At the outer end of a robot's steel tool post sits an aluminium block that grips the router. The post needs an end piece to carry it.

Datum: the block's joint face, on the post's axis; heights count back toward the robot.
- Post: tube, 54 mm outside and 44 inside, ending 8 mm back from the face.
- Block: M8 threads at radius 40, at 45° and every 90°. The screws come from the robot's side, along the outside of the tube; their heads are 13 mm across.
- Two 6 mm dowels stand in the block at (33, −14) and (−33, 14), 10 mm proud.
- The cutter's tip lies 190 mm to the side of the post's axis and pushes with up to 300 N.
- The face must be square to the post.
- Dry, dusty air; 300 a year.

The worst push, along the post, bends the joint with 300 × 0.19 = 57 N m, or 57 / (4 × 0.028) = 509 N a screw, little for an M8. The dowels are there for position.

The piece is a ring of S235, turned from bar and welded to the tube, which enters a 54.3 mm socket 4 mm deep. Beyond the socket the bore is 44 mm, like the tube's, so the tube's end has a shoulder to stand on.

The ring is 98 mm across: a 13 mm head at radius 40 reaches 46.5 mm and still bears fully. Toward the tube 6.5 mm stay free for weld and key.

It is 12 mm thick when finished. A further 1 mm on the joint face is cut away after welding, which makes it square to the post. The screw and dowel holes are drilled then too, so weld distortion cannot shift them.

The model, in FreeCAD:

```python
"""Post foot. z runs from the robot's wrist centre out toward the block, whose joint face is at z = 382."""

import math

import FreeCAD as App
import Part
from FreeCAD import Vector

CLEARANCE = {8: 9}
LEAD_IN = 0.5


def polar(radius, angle):
    return radius * math.cos(math.radians(angle)), radius * math.sin(math.radians(angle))


def circle_of(count, d, start=0):
    return [polar(d / 2, start + k * 360 / count) for k in range(count)]


POST_TUBE = (54, 44)
POST_ENDS = (204, 374)
CLAMP_BLOCK = (-40, 40, -45, 85, 382, 470)
POST_SCREWS = circle_of(4, 80, 45)
CLAMP_DOWELS = ((33, -14), (-33, 14))

seat = 370
face = CLAMP_BLOCK[4]
grip = face - seat
shoulder = POST_ENDS[1]
outer = 98 / 2
socket = (POST_TUBE[0] + 0.3) / 2
bore = POST_TUBE[1] / 2

# The closed half section, with a lead-in on each square outer corner
profile = [
    (socket + LEAD_IN, seat),
    (outer - LEAD_IN, seat),
    (outer, seat + LEAD_IN),
    (outer, face),
    (bore, face),
    (bore, shoulder + LEAD_IN),
    (bore + LEAD_IN, shoulder),
    (socket, shoulder),
    (socket, seat + LEAD_IN),
]
points = [Vector(r, 0, z) for r, z in profile]
section = Part.Face(Part.makePolygon(points + points[:1]))
foot = section.revolve(Vector(0, 0, 0), Vector(0, 0, 1), 360)

# Post screw holes
for x, y in POST_SCREWS:
    foot = foot.cut(Part.makeCylinder(CLEARANCE[8] / 2, grip, Vector(x, y, seat)))

# Dowel holes, with a lead-in at the joint face
for x, y in CLAMP_DOWELS:
    foot = foot.cut(Part.makeCylinder(6 / 2, grip, Vector(x, y, seat)))
    foot = foot.cut(Part.makeCone(6 / 2 + LEAD_IN, 6 / 2, LEAD_IN, Vector(x, y, face), Vector(0, 0, -1)))

result = foot
Part.show(result)
```
